This double gear takes the drive from a motor's pinion to the next wheel in a robot vacuum. It spins on a fixed 2 mm hardened pin, between faces 9.1 mm apart. Heights are from the lower face.

- Driver: acetal, 12 teeth, module 0.5, shift +0.3, 12 mm away, at heights −0.3 to 3.9 mm. Ratio 3.
- Driven wheel: acetal, 53 teeth, module 0.5, shift −0.2, 17 mm away, at heights 6.4 to 8.9 mm. Ratio 53/15.

Pressure angle is 20°. The driver stalls at 24 mN m, and the robot cuts a stall off quickly. Normal speed is about 2,800 rpm, both ways, in grease. Plan for 500,000 a year.

The ratios give 36 teeth for the wheel and 15 for the pinion, with shifts of −0.3 and +0.2 to suit their mates. Both are moulded in one piece, so no joint has to carry the torque.

Both neighbours are acetal, so this one is PA6; unlike plastics wear each other less. At stall, with 8% lost in the first mesh, the pinion's teeth carry 24 × 3 × 0.92/3.75 = 17.7 N. With a form factor of 0.33 that is 17.7/(2.5 × 0.5 × 0.33) = 43 MPa. Nylon bears this briefly, but not as a held stall.

The wheel is 3 mm wide and cored from the back to a 1.7 mm web, which avoids a thick disc that would sink and warp. The bore is 2.15 mm and runs the full 8.7 mm, so the gear stays upright on its pin with 0.2 mm of end play each way.

The part in build123d (millimetres):

```python
"""First gear. Its pin runs along z; the lower face, from which the brief counts heights, lies at z = 23.3, and the gear starts 0.2 above it."""

import math
from build123d import *

DRAFT = 0.75
LEAD = 0.3  # lead-in chamfers
STAGES = [(0.5, 12, 36, 0.3), (0.5, 15, 53, 0.2), (0.7, 16, 32, 0.15), (0.7, 12, 36, 0.3)]
PRESSURE_ANGLE, BACKLASH = 20, 0.14  # backlash in modules
GEAR_H = [((23.5, 26.5), (26.5, 32.2)), ((29.7, 32.2), (25.5, 29.7)), ((25.8, 29.1), (19.7, 25.8))]  # wheel, pinion
GEAR_WEB, GEAR_RIM, GEAR_HUB_D = 1.7, 1.4, 4.6
PIN_D = 2
PIN_PLAY = 0.15


def polar(radius, angle, centre=(0, 0)):
    return centre[0] + radius * math.cos(math.radians(angle)), centre[1] + radius * math.sin(math.radians(angle))


def post(at, d, base, end, draft=DRAFT):
    """A round boss or core pin of diameter d at its base."""
    plane = Plane((at[0], at[1], base), x_dir=(1, 0, 0), z_dir=(0, 0, end - base))
    length = abs(end - base)
    if not draft:
        return Solid.make_cylinder(d / 2, length, plane)
    return Solid.make_cone(d / 2, d / 2 - length * math.tan(math.radians(draft)), length, plane)


def lead_in(at, d, mouth, way):
    """The chamfer at the mouth of a bore that runs up (way 1) or down (-1) from there."""
    return post(at, d + 2 * LEAD, mouth, mouth + way * 1.5 * LEAD, 45)


def turned(profile):
    """A body of revolution about z through points (radius, height)."""
    with BuildPart() as body:
        with BuildSketch(Plane.XZ):
            Polygon(*profile, align=None)
        revolve(axis=Axis.Z)
    return body.part


def lean(height, draft=DRAFT):
    return height * math.tan(math.radians(draft))


def root_radius(module, teeth, shift):
    return module * (teeth / 2 - 1.25 + shift)


def gear_outline(module, teeth, shift):
    """Involute spur teeth with filleted roots; one tooth points along +x."""
    pressure = math.radians(PRESSURE_ANGLE)
    base, root, tip = module * teeth / 2 * math.cos(pressure), root_radius(module, teeth, shift), module * (teeth / 2 + 1 + shift)
    at_base = (math.pi / 2 + 2 * shift * math.tan(pressure) - BACKLASH / 2) / teeth + math.tan(pressure) - pressure

    def half_angle(radius):
        roll = math.acos(min(base / radius, 1))
        return math.degrees(at_base - math.tan(roll) + roll)

    start = root + 0.25 * module
    flank = [(r, half_angle(r)) for r in (start + (tip - start) * k / 4 for k in range(5))]
    pitch = 360 / teeth
    with BuildSketch() as outline:
        with BuildLine():
            for tooth in (k * pitch for k in range(teeth)):
                rising = [polar(r, tooth - a) for r, a in flank]
                falling = [polar(r, tooth + a) for r, a in reversed(flank)]
                Spline(*rising)
                ThreePointArc(rising[-1], polar(tip, tooth), falling[0])
                Spline(*falling)
                ThreePointArc(falling[-1], polar(root, tooth + pitch / 2), polar(start, tooth + pitch - flank[0][1]))
        make_face()
    return outline.sketch


def recess(inner, outer, mouth, floor):
    """The ring that is cored out between a gear's hub and its rim."""
    slope = lean(abs(floor - mouth), 2)
    return turned([(inner, mouth), (outer, mouth), (outer - slope, floor), (inner + slope, floor)])


index = 0

(module, _, teeth, shift), (next_module, next_teeth, _, next_shift) = STAGES[index:index + 2]
wheel, pinion = GEAR_H[index]
back, way = (wheel[0], 1) if pinion[0] > wheel[0] else (wheel[1], -1)
low, high = min(wheel[0], pinion[0]), max(wheel[1], pinion[1])
with BuildPart() as gear:
    extrude(gear_outline(module, teeth, -shift).moved(Location((0, 0, wheel[0]))), amount=wheel[1] - wheel[0], dir=(0, 0, 1))
    extrude(gear_outline(next_module, next_teeth, next_shift).moved(Location((0, 0, pinion[0]))), amount=pinion[1] - pinion[0], dir=(0, 0, 1))
    add(recess(GEAR_HUB_D / 2, root_radius(module, teeth, -shift) - GEAR_RIM, back, back + way * (wheel[1] - wheel[0] - GEAR_WEB)), mode=Mode.SUBTRACT)
    add(post((0, 0), PIN_D + PIN_PLAY, low, high, 0), mode=Mode.SUBTRACT)
    add([lead_in((0, 0), PIN_D + PIN_PLAY, low, 1), lead_in((0, 0), PIN_D + PIN_PLAY, high, -1)], mode=Mode.SUBTRACT)

result = gear.part
```
